Design a small belt pulley for the input of a flat strain-wave gear in a robot's wrist. The gear's input hub is 27.96 mm across and has four M3 threads, 7 mm deep, on a 19 mm circle. Take the hub's end face as zero and count outward.

The belt is HTD 5M, 9 mm wide, with its centre at +3, and the ratio asks for 30 teeth. The gear's fixed housing, 66 mm across, comes up to −4, and a cover lies at +12.8. The motor's pulley has the flanges. Peak torque is about 0.9 N m, at 3,200 rpm. It runs dry behind a gasket. Quantity is 800 a year.

There are less than 17 mm between housing and cover, and the belt's centre is only 3 mm beyond the hub. So the pulley straddles the hub's end: 12 mm wide, from −3 to +9, clear of the housing by 1 mm and of the cover by 3.8.

A 28 mm recess, 3 mm deep, drops over the hub and centres the pulley. A 5 mm web takes four M3 screws, and a second recess, 4 mm deep, hides their heads. The web has a 10 mm hole in the middle.

Thirty teeth give 46.6 mm outside, with 7 mm of metal between grooves and recess. The belt pulls under 40 N, so 6061-T6 is plenty. One side is turned first, the grooves and holes are cut while the chucking stub is still there, and the other side is then faced and bored.

The model, in build123d:

```python
"""J5 pulley, on the input of the wrist's gear. z = 0 is its end toward the gear, 3 mm behind the hub's end face; z points outward."""

import math
from collections import namedtuple
from build123d import *

FRONT, REAR, LEFT, RIGHT, UP, DOWN = (Vector(v) for v in ((1, 0, 0), (-1, 0, 0), (0, 1, 0), (0, -1, 0), (0, 0, 1), (0, 0, -1)))
ORIGIN = Vector(0, 0, 0)
LEAD_IN = 0.5
EDGE_BREAK = 0.5
BREAK_PAST = 0.3
PITCH = {3: 0.5, 4: 0.7, 5: 0.8, 6: 1, 8: 1.25, 10: 1.5, 12: 1.75, 16: 2, 32: 1.5}
CLEAR = {3: 3.4, 4: 4.5, 5: 5.5, 6: 6.6, 8: 9, 10: 11, 12: 13.5, 16: 18}
Bolts = namedtuple("Bolts", "circle count thread start", defaults=(0,))
BELT_PITCH = 5
BELT_LINE = 0.57
GROOVE_WIDE, GROOVE_DEEP, PULLEY_WIDE = 3.2, 2.2, 12
Belt = namedtuple("Belt", "teeth driven driver")
BELT_J5 = Belt(145, 30, 24)
PULLEY_BOLTS = Bolts(19, 4, 3)
PULLEY_PILOT = 28


def frame(at, way):
    return Plane(Vector(at), x_dir=LEFT if abs(way.X) > 0.9 else FRONT, z_dir=way)


def on(at, way, turn=0):
    """The place of a piece whose z points that way."""
    return frame(at, way).location * Rot(0, 0, turn)


def polar(radius, angle, z=0):
    return Vector(radius * math.cos(math.radians(angle)), radius * math.sin(math.radians(angle)), z)


def ring(bolts, at=ORIGIN, way=UP, turn=0):
    """The points of a bolt ring."""
    return [frame(at, way).from_local_coords(polar(bolts.circle / 2, bolts.start + turn + 360 * k / bolts.count)) for k in range(bolts.count)]


def wrap(circles, inset=0):
    """The outline of a band that runs anticlockwise round circles (x, y, radius); a negative radius is a hollow, 0 a corner."""
    rounds = [(Vector(x, y), r - inset) for x, y, r in circles]
    normals = [math.degrees(math.atan2((b - a).Y, (b - a).X) - math.acos((p - q) / (b - a).length)) for (a, p), (b, q) in zip(rounds, rounds[1:] + rounds[:1])]
    edges = []
    for k, ((a, p), (b, q)) in enumerate(zip(rounds, rounds[1:] + rounds[:1])):
        swing = (normals[k] - normals[k - 1]) % 360 - 360 * (p < 0)
        if p:
            edges.append(Edge.make_three_point_arc(*(a + polar(p, normals[k - 1] + swing * f) for f in (0, 0.5, 1))))
        edges.append(Edge.make_line(a + polar(p, normals[k]), b + polar(q, normals[k])))
    return Wire(edges)


def corners(points):
    """The circles of an anticlockwise polygon whose corners are (x, y) or (x, y, radius)."""
    circles = []
    for a, b, c in zip(points[-1:] + points[:-1], points, points[1:] + points[:1]):
        r, tip = (b[2] if len(b) > 2 else 0), Vector(b[:2])
        u, v = (Vector(a[:2]) - tip).normalized(), (Vector(c[:2]) - tip).normalized()
        centre = tip + (u + v) * (r / abs(u.cross(v).Z)) if r else tip
        circles.append((centre.X, centre.Y, math.copysign(r, v.cross(u).Z)))
    return circles


def slab(circles, plane, depth, inset=0, draft=0, edge=0):
    """An outline extruded from a plane, with draft and a rounded far edge."""
    with BuildPart() as block:
        foot = Face(wrap(circles, inset))
        if draft:
            loft([foot, Pos(0, 0, abs(depth)) * Face(wrap(circles, inset + abs(depth) * math.tan(math.radians(draft))))], ruled=True)
        else:
            extrude(foot, amount=abs(depth), dir=UP)
        if edge:
            fillet(block.faces().sort_by(Axis.Z)[-1].edges(), edge)
    return plane * (block.solid() if depth > 0 else block.solid().mirror(Plane.XY))


def spun(points, at=ORIGIN, way=UP):
    """An anticlockwise section (radius, height, corner radius) revolved about an axis."""
    return on(at, way, 100) * Solid.revolve(Plane.XZ * Face(wrap(corners(points))), 360, Axis.Z)


def rod(at, way, d, long):
    return Solid.make_cylinder(d / 2, long, frame(at, way))


Bore = namedtuple("Bore", "at way d rise cored fit", defaults=(0, False))  # at: middle of its floor; cored: the hole that is there before
Pocket = namedtuple("Pocket", "circles plane way rise inset", defaults=(0,))  # plane: its floor
Drilled = namedtuple("Drilled", "points way d deep reamed", defaults=(False,))
Tapped = namedtuple("Tapped", "points way d deep through fine", defaults=(False, None))  # fine: the pitch, if it isn't the coarse one
Sunk = namedtuple("Sunk", "points way d rise")  # seats for screw heads; points: on their floors
Spigot = namedtuple("Spigot", "at way d rise outer")  # what stands when the face round it is milled down
Behind = namedtuple("Behind", "at way d wide outer")  # the back of a flange, faced with a disc cutter
Rim = namedtuple("Rim", "at way d mouth", defaults=(False,))  # the broken edge of a round face, or of a mouth in it
Border = namedtuple("Border", "circles plane way inset", defaults=(0,))  # the broken edge round a face of any outline


def cutters(f):
    """The room that one feature takes."""
    if isinstance(f, Pocket):
        return [Solid.extrude(f.plane * Face(wrap(f.circles, f.inset)), f.way * f.rise)]
    low = EDGE_BREAK + BREAK_PAST
    if isinstance(f, Border):
        side = f.way.dot(f.plane.z_dir)
        foot = f.plane.offset(-side * low)
        return [slab(f.circles, foot, side * 2 * low, f.inset - 2) - slab(f.circles, foot, side * 3 * low, f.inset - BREAK_PAST, 45)]
    r = f.d / 2
    if isinstance(f, Rim):
        side = -1 if f.mouth else 1
        tip = r + side * BREAK_PAST
        return [spun([(tip, -low), (tip, low), (tip - side * 2 * low, low)][::side], f.at, f.way)]
    if isinstance(f, Bore):
        mouth = [(r, f.rise - LEAD_IN), (r + 2 * LEAD_IN, f.rise + LEAD_IN)] if f.fit else [(r, f.rise)]
        return [spun([(0, 0), (r, 0), *mouth, (0, mouth[-1][1])], f.at, f.way)]
    if isinstance(f, Spigot):
        return [spun([(r, 0), (f.outer / 2, 0), (f.outer / 2, f.rise + LEAD_IN), (r - 2 * LEAD_IN, f.rise + LEAD_IN), (r, f.rise - LEAD_IN)], f.at, f.way)]
    if isinstance(f, Behind):
        return [spun([(r, -f.wide), (f.outer / 2, -f.wide), (f.outer / 2, 0), (r, 0)], f.at, f.way)]
    if isinstance(f, Sunk):
        return [rod(p, f.way, f.d, f.rise) for p in f.points]
    if isinstance(f, Tapped) and not f.through:
        pitch = f.fine or PITCH[f.d]
        core, end = r - pitch / 2, -f.deep - 2 * pitch
        return [spun([(0, end - 0.36 * core), (core, end), (core, -f.deep), (r, -f.deep), (r, 1), (0, 1)], p, f.way) for p in f.points]
    end, tip = -f.deep - 0.5, 0.36 * r * (isinstance(f, Drilled) and not f.reamed)
    return [spun([(0, end - tip), (r, end), (r, 1), (0, 1)], p, f.way) for p in f.points]


def machine(features):
    """Takes faces, bores, pockets and holes off the piece that is being built."""
    if features:
        add([tool for f in features for tool in cutters(f)], mode=Mode.SUBTRACT)


Turned = namedtuple("Turned", "outside inside", defaults=((),))  # steps (diameter, length) or cones (diameter, diameter, length), from z = 0 upward


def contour(steps, sign):
    """The (radius, z) line of a stepped outside (1) or bore (-1), with its edges chamfered."""
    line, z = [], 0
    sizes = [(s[0], s[-2]) for s in steps]
    for k, (*_, long) in enumerate(steps):
        for near, end, way in ((k - 1, z, 1), (k + 1, z + long, -1)):
            d = sizes[k][way < 0]
            drop = sign * (d - sizes[near][way > 0]) / 2 if 0 <= near < len(steps) else 1
            c = LEAD_IN if drop >= 1 and len(steps[k]) == 2 else 0
            line += [(d / 2 - sign * c, end), (d / 2, end + way * c)][::way] if c else [(d / 2, end)]
        z += long
    return line


def turned(shape, features=()):
    """A turned piece, with what is milled and drilled in it afterwards."""
    outside = contour(shape.outside, 1)
    inside = contour(shape.inside, -1) or [(0, 0), (0, outside[-1][1])]
    with BuildPart() as piece:
        with BuildSketch(Plane.XZ):
            Polygon(*outside, *inside[::-1], align=None)
        revolve(axis=Axis.Z)
        machine(features)
    return piece.part


def pitch_radius(teeth):
    return teeth * BELT_PITCH / (2 * math.pi)


def height(shape):
    return sum(step[-1] for step in shape.outside)


def pulley_diameter(teeth):
    return 2 * (pitch_radius(teeth) - BELT_LINE)


def groove(teeth, low, wide):
    """Cuts the grooves for an HTD 5M belt."""
    with BuildSketch(Plane.XY.offset(low)) as grooves:
        with PolarLocations(pulley_diameter(teeth) / 2, teeth):
            SlotOverall(2 * GROOVE_DEEP, GROOVE_WIDE)
    extrude(grooves.sketch, amount=wide, mode=Mode.SUBTRACT)


J5_PULLEY_SEAT = 3
J5_PULLEY = Turned([(pulley_diameter(BELT_J5.driven), PULLEY_WIDE)], [(PULLEY_PILOT, J5_PULLEY_SEAT), (10, 5), (PULLEY_PILOT, 4)])
J5_PULLEY_CUTS = [Drilled(ring(PULLEY_BOLTS, UP * (J5_PULLEY_SEAT + 5)), UP, CLEAR[3], 5)]
shape = J5_PULLEY
features = J5_PULLEY_CUTS
teeth = BELT_J5.driven

blank = turned(shape, features)
with BuildPart() as piece:
    add(blank)
    groove(teeth, height(shape) - PULLEY_WIDE, PULLEY_WIDE)

result = piece.part
```
